Sixty times a year we screw a welded aluminium frame to a machined aluminium block, and the weld never leaves quite the gap we drew. Please design the packing that goes between.

The nominal gap is 2 mm. The block's face is 38 mm wide and flat from Z −28 to 110; the frame's wall covers Z −35 to 110. Three M12 screws pass through on the centre line, at Z 90, 35 and −19, each tightened to 40 kN. Another block's packing may lie right beside this one.

The fitter must be able to bring the packing to the measured gap on site with hand tools. Joints live in a dry hall and see reversing loads, so the packing must not squash or work loose.

The packing should cover the whole joint, because a few loose washers would let the frame rock under reversing load. So it is one piece, 145 mm high to match the wall, with the three screws through it; none can drop out once a screw is in.

I mill it from layered 5052-H32 sheet, 3 mm thick, clamped between plates; a laser would fuse the layers at the edge. The fitter peels layers off until it fits the gap, and needs no machine. But peeling only makes it thinner: a packing that starts at the nominal 2 mm cannot fill a gap that the weld has left wider than 2 mm. So it starts at 3 mm, which serves every gap up to 3 mm; at the nominal gap, 1 mm of layers comes off. Aluminium between aluminium faces also brings no second metal into the joint.

It is 37 mm wide, 1 mm less than the block, so it neither stands proud nor rides on the packing next to it. The corners are rounded to 2 mm for handling. Holes of 13.5 mm give the screws the usual clearance.

Three screws at 40 kN press about 4700 mm² with 26 MPa, far too little to squash it.

CAD program (CadQuery, mm):

```python
"""Wall shim, drawn flat: the brief's Z runs along Y here, and the thickness along Z."""

import cadquery as cq

CLEAR = {4: 4.5, 6: 6.6, 8: 9, 10: 11, 12: 13.5}  # ISO 273 medium
PILLOW_T = 38
WALL_LOW = -35
WALL_SHIM_T = 3  # before peeling; the nominal gap is 2
ROOF_Z = 110
TIE_Z = 35
WALL_SCREWS = (90, TIE_Z, -19)

shim = (
    cq.Workplane("XY")
    .center(0, (ROOF_Z + WALL_LOW) / 2)
    .rect(PILLOW_T - 1, ROOF_Z - WALL_LOW)
    .extrude(WALL_SHIM_T)
    .edges("|Z")
    .fillet(2)
)

screw_holes = (
    cq.Workplane("XY")
    .pushPoints([(0, z) for z in WALL_SCREWS])
    .circle(CLEAR[12] / 2)
    .extrude(WALL_SHIM_T)
)

result = shim.cut(screw_holes)
```
